- End wall of a rolling steel drum that holds water ballast, at the end with the filler; 1,500 a year.
- Datum: the drum's axis. The shell is 350 mm inside, and 1,736 mm long between its end walls. It comes off the rolls with its lengthwise seam open, and is strapped shut round the end walls before seam and rims are welded.
- A 25 mm axle passes through the centre and is welded to this wall.
- The filler is a 40 mm round weld boss, with a bore of 30.3 mm over its thread. It also drains the drum, when turned to the bottom; no more than 3 L may stay behind on level ground.
- A socket spanner up to 40 mm across must turn on the filler's plug inside the shell's rim.
- The bearing is 76.5 mm outboard and loads the axle with up to 1,000 N, reversing every turn.
- All joints must be watertight.

Draining pushes the filler towards the shell, while the spanner and the rim weld push it inward. I put its centre 146 mm from the axis. That leaves 9 mm between boss and shell, and the thread's lip 14 mm from the shell. The water left is a segment of about 1,270 mm² × 1,736 mm = 2.2 L.

The plate is an 8 mm S355 disc, laser-cut to 349.6 mm. It goes in while the shell's seam is open, as a rolled shell is not round enough to slide over it when shut. The 0.4 mm of play lets the strap pull the seam together before the disc stops it, and the rim weld closes it. The axle hole is 25.4 mm and the boss hole 40.4 mm, so that axle and boss slide in. Between the boss hole and the rim 8.6 mm of plate remains, about its own thickness.

The axle puts 1,000 N × 76.5 mm = 76 Nm of reversing bending into the centre. The thickness allows fillets on both faces there, but that joint still needs a fatigue test.

CAD program (OpenSCAD, mm):

```openscad
// Port plate.

$fn = 360;

DRUM_R = 178;
SHELL_T = 3;
END_T = 8;
WELD_PLAY = 0.4;  // on the diameter: axle and boss in end plate, and end plate in the shell once that is strapped shut
AXLE_D = 25;
BOSS_D = 40;
BOSS_GAP = 9;
PORT_OFFSET = DRUM_R - SHELL_T - BOSS_GAP - BOSS_D / 2;

eps = 0.01;

module end_plate() {
    linear_extrude(END_T)
        difference() {
            circle(r = DRUM_R - SHELL_T - WELD_PLAY / 2);
            circle(d = AXLE_D + WELD_PLAY);
        }
}

module plate() {
    difference() {
        end_plate();
        translate([0, PORT_OFFSET, -eps])
            cylinder(d = BOSS_D + WELD_PLAY, h = END_T + 2 * eps);
    }
}

plate();
```
